The front guide of a gauge's measuring spindle sits in a hardened steel tube with a 6.2 mm bore. A shoulder, open to 5.0 mm, lies 8.8 mm from the tube's mouth, and a seal's groove ends 2.7 mm from it. The ground steel spindle, 4.47 mm across, is put in from the shoulder's side and slides 13.4 mm, unlubricated; its play may be 0.04 mm at most. It must run in line with a second 4.5 mm guide 72 mm further in, whose seat isn't bored together with this one, and it bears up to 7 N sideways. Annual demand: 30,000.

Two guides 72 mm apart bind if their bores are out of line, and separate seats can't promise that. So this bush isn't pressed in. Its outside is 6.16 mm, which leaves 0.02 mm a side for adhesive, and it is bonded while a mandrel through both guides holds it in line. Bonding also leaves the bore at its turned size.

The material is phosphor bronze, which runs dry against hardened steel. The bore is 4.50 mm, so the play is 0.03 mm; the top of an H7 tolerance would just exceed the limit, at 0.042. So the bore is held to H6, 4.500 to 4.508 mm, which keeps the play of a 4.47 mm spindle to 0.038. Bore and outside are cut in one chucking, so they are concentric.

At 6 mm long it fills the room between shoulder and groove. The pressure is 7 / (4.5 x 5.7) = 0.27 MPa. The wall is 0.83 mm.

At the shoulder's end the bore opens to 5.1 mm to lead the spindle in, and the outside tapers by 0.3 mm over 0.5 mm of length.

The part in OpenSCAD (millimetres):

```openscad
// Lower bush. Its origin is its end next to the seal's groove, 2.8 mm inside the tube's mouth; x runs toward the shoulder.

$fn = 96;

LEAD_L = 0.5;
LEAD_D = 0.3;
GUIDE_D = 4.5;
BUSH_D = 6.2;
BUSH_L = 6;
BUSH_GLUE = 0.04;  // the lower bush is bonded on a mandrel through the upper one, so both are in line
BUSH_MOUTH_D = 5.1;

// A profile of [x, diameter] corners, revolved about x.
module turned(profile) {
    rotate([0, 90, 0])
        rotate_extrude()
            polygon([for (p = profile) [p[1] / 2, p[0]]]);
}

seat = BUSH_D - BUSH_GLUE;

turned([
    [0, GUIDE_D],
    [0, seat],
    [BUSH_L - LEAD_L, seat],
    [BUSH_L, seat - LEAD_D],
    [BUSH_L, BUSH_MOUTH_D],
    [BUSH_L - (BUSH_MOUTH_D - GUIDE_D) / 2, GUIDE_D],
]);
```
